This part carries the two charging contacts on the front of a robotic mower's dock and covers their wiring. We need 50,000 a year.

Datum: midway between the ends of the tower's two screw bosses; "out" is toward the mower. The bosses are 84 mm apart on a level line and take 3.5 mm thread-forming screws. The tower's wall lies 16.4 mm behind the datum and leans back 1.4° toward the top.

Each contact is a spring leaf 20 mm wide, held by an M3 screw 24 mm to either side and 9 mm below the datum. Its seat is 2.5 mm out. Ring terminals and nuts sit behind.

The parked mower's bumper stands 10 mm out at a point 15.5 mm below the datum. It must not come more than 2 mm closer, or the leaves are overbent. Expect sun and rain.

The head needs an insulating face for two contacts, room for terminals behind it and a stop for the mower. One ASA moulding does all three and stands the sun.

It is a cup, 98 × 34 mm at its rim and 18.4 mm deep, with 2.2 mm walls and a 2.5 mm face. The face clamps against the bosses. The rim stays 0.1 mm clear of the tower at the bottom and, because the wall leans, 0.9 mm at the top. It sheds rain from the front but does not seal: water running down the tower gets in at the top, and the 0.1 mm at the bottom alone could hold it back. The terminals' washers stand less than 2 mm above the cup's floor, so standing water could bridge the contacts. Two drain notches in the bottom wall's rim let it out. They are 6 mm wide and 3 mm deep, 24 mm to either side of the middle. The floor's draft falls toward them, and they draw with the rest; their flanks lean 3.5°, so that the mould's halves can shut on them.

Low ribs on both sides of each leaf, 1.5 mm high and about 0.2 mm clear, stop it turning on its single screw. Below them a rib 20 mm long stands 5.8 mm proud of the face. It meets the bumper after 1.7 mm of further travel, so plastic takes the push and not the leaves. The walls have 2° of draft, and everything draws in one direction.

The model, in CadQuery:

```python
"""Contact head. A cup on the tower's front; z points to the mower from the cup's outer face, and y down.

The origin lies 2.5 mm out from the brief's datum. HEAD_X, HEAD_Z, LEAF_Z and TOWER_ROWS are places in the dock, with x away from the mower and z up from the floor.
"""

import math
import cadquery as cq

WALL = 2.5  # mouldings
RIB = 1.5
FINE_DRAFT = 0.6  # ribs, bosses and bores
SHUT_DRAFT = 3.5  # where steel shuts on steel
SIDES = (-1, 1)
CLEAR_D = 4
M3_CLEAR = 3.4
CONTACT_Y = 24
PLINTH_TOP = 44
TOWER_ROWS = [  # z, front x, rear x, half width, radius; the inner crease's share of the wall down and in
    (PLINTH_TOP, 181, 252, 81, 7, 1, 1), (168, 184, 239, 71, 7, 0.1, 1), (178, 184.5, 237, 68, 8, 0.5, 0.9),
    (185, 186, 234, 62, 9, 0.8, 0.6), (189, 189, 229, 52, 9, 1, 0.2)]
HEAD_X, HEAD_Z, HEAD_HALF, HEAD_SCREW_Y, HEAD_STOP = 164, 121, (49, 17), 42, 5.8
DRAIN_W, DRAIN_DEPTH = 6, 3  # notches in the rim
LEAF_W = 20
LEAF_Z = 112


def slope(degrees):
    return math.tan(math.radians(degrees))


def cup(z0, z1, inset=0):
    """The head's rounded plan at z0, narrowing by 2 degrees toward z1."""
    plan = (
        cq.Sketch()
        .rect(2 * (HEAD_HALF[0] - inset), 2 * (HEAD_HALF[1] - inset))
        .vertices()
        .fillet(4 - inset)
    )
    return cq.Workplane("XY", origin=(0, 0, z0)).placeSketch(plan).extrude(z1 - z0, taper=2)


def web(points, x, y, z0, z1):
    """Straight ribs, x by y at their edge z1 and thicker by the draft toward their root z0."""
    grow = (z1 - z0) * slope(FINE_DRAFT)
    return (
        cq.Workplane("XY", origin=(0, 0, z0))
        .pushPoints(points)
        .rect(x + 2 * grow, y + 2 * grow)
        .extrude(z1 - z0, taper=FINE_DRAFT)
    )


def height(line, x):
    (x0, z0), (x1, z1) = next(s for s in zip(line, line[1:]) if s[1][0] >= x)
    return z0 + (z1 - z0) * (x - x0) / (x1 - x0)


def tower_front(z):
    return height([row[:2] for row in TOWER_ROWS], z)


depth, low = tower_front(HEAD_Z - HEAD_HALF[1]) - HEAD_X - 0.1, HEAD_Z - LEAF_Z

head = cup(-depth, 0).cut(cup(-depth - 1, -WALL, WALL - 0.3))

# keep the leaves straight
leaf_sides = [(s * CONTACT_Y + t * (LEAF_W / 2 + 1), low) for s in SIDES for t in SIDES]
head = head.union(web(leaf_sides, RIB, 10, -1, 1.5))

# the bumper meets this before the leaves are overbent
head = head.union(web([(0, HEAD_HALF[1] - 2.5)], 20, 2, -1, HEAD_STOP))

head = (
    head.copyWorkplane(cq.Workplane("XY"))
    .pushPoints([(s * CONTACT_Y, low) for s in SIDES])
    .hole(M3_CLEAR, WALL)
    .copyWorkplane(cq.Workplane("XY"))
    .pushPoints([(s * HEAD_SCREW_Y, 0) for s in SIDES])
    .hole(CLEAR_D, WALL)
)

# drain notches through the bottom wall, open at the rim
notch = DRAIN_DEPTH + 1
drains = (
    cq.Workplane("XY", origin=(0, 0, -depth - 1))
    .pushPoints([(s * CONTACT_Y, HEAD_HALF[1]) for s in SIDES])
    .rect(DRAIN_W + 2 * notch * slope(SHUT_DRAFT), 8)
    .extrude(notch, taper=SHUT_DRAFT)
)
head = head.cut(drains)

result = head
```
